The lower of two brackets that hold a load arm's upright hinge. Origin: the hinge axis, at the bracket's underside.

- Joins an upright carriage plate whose front face lies 198 mm behind the axis
- Holds a hinge pin with a 99.96 mm shank and a 140 mm flange against the underside; the pin comes out downward
- Load: 45 kN level push at height 64, from any direction within 60° of straight ahead; no weight
- Two upright cheeks stand on it, outer faces 104 mm either side, and two struts support it from below
- A sensor on the arm, 12 mm across, circles at radius 119 mm, 3 mm above the top face at height 25. It must see steel while the arm is within 61° of straight ahead, and none beyond
- The arm's sides sweep past at radius 133 mm, up to 108° each way, and up to 124° while a hard stop squeezes the arm's buffers
- 120 a year

The push acts 51.5 mm above the plate's middle, so it bends the bracket with 45 × 51.5 = 2.3 kN m. I use 25 mm S355, laser-cut. Beside the bore and two of the pin's screw holes 2 × 46 mm of width remain; if that section took the whole moment without help from the struts, it would see about 260 MPa, push included.

The root is 256 mm wide, for a long weld to the carriage plate and room outside the cheeks. Ahead of it the nose narrows to a radius of 104 mm. A lobe of radius 127 mm covers 61° to each side. The sensor looks at 113 to 125 mm, so it sees the lobe inside the range and air beyond it, and no separate target is needed. The lobe still clears the arm by 6 mm.

The 100 mm bore is cut after welding, in line with the upper hinge seat, and six M8 threads on a 120 mm circle hold the pin.

The part in build123d (millimetres):

```python
"""Lower bracket. x = 0 is the middle of the machine's column, 390 mm behind the hinge axis."""

import math
from build123d import *

PIVOT_X = 390  # swing axis, from the column's middle
SWING_LIMIT = 60
TRIP_ANGLE = 1
RAIL_X = 102
BLOCK_H = 70
BLOCK_SINK = 5
PLATE_X = RAIL_X + BLOCK_H - BLOCK_SINK
PLATE_T = 25
PLATE_FRONT = PLATE_X + PLATE_T
BRACKET_T = 25
RIB_Y = 128
RIB_FRONT = 284
NOSE_R, LOBE_R = 104, 127  # the swing's limit sensor sees the lobe as long as the arm is in its range
PIN_D = 100
PIN_CIRCLE = 120
CUT = Mode.SUBTRACT


def circle_of(d, count, start=0, about=(0, 0)):
    return [(about[0] + d / 2 * math.cos(math.radians(start + 360 * k / count)), about[1] + d / 2 * math.sin(math.radians(start + 360 * k / count))) for k in range(count)]


def field(x0, x1, y0, y1, r=0, mode=Mode.ADD):
    with Locations(((x0 + x1) / 2, (y0 + y1) / 2)):
        RectangleRounded(abs(x1 - x0), abs(y1 - y0), r, mode=mode) if r else Rectangle(abs(x1 - x0), abs(y1 - y0), mode=mode)


def holes(points, d):
    with Locations(*points):
        Circle(d / 2, mode=CUT)


PIVOT = (PIVOT_X, 0)
PIN_HOLES = circle_of(PIN_CIRCLE, 6, 30)

with BuildPart() as bracket:
    with BuildSketch():
        field(PLATE_FRONT, RIB_FRONT, -RIB_Y, RIB_Y)
        field(RIB_FRONT, PIVOT_X, -NOSE_R, NOSE_R)
        with Locations(PIVOT):
            Circle(NOSE_R)
        with BuildLine():
            lobe = CenterArc(PIVOT, LOBE_R, -SWING_LIMIT - TRIP_ANGLE, 2 * (SWING_LIMIT + TRIP_ANGLE))
            Polyline(lobe @ 1, PIVOT, lobe @ 0)
        make_face()
        holes([PIVOT], PIN_D)
        holes([(PIVOT_X + x, y) for x, y in PIN_HOLES], 8)
    extrude(amount=BRACKET_T)

result = bracket.part
```
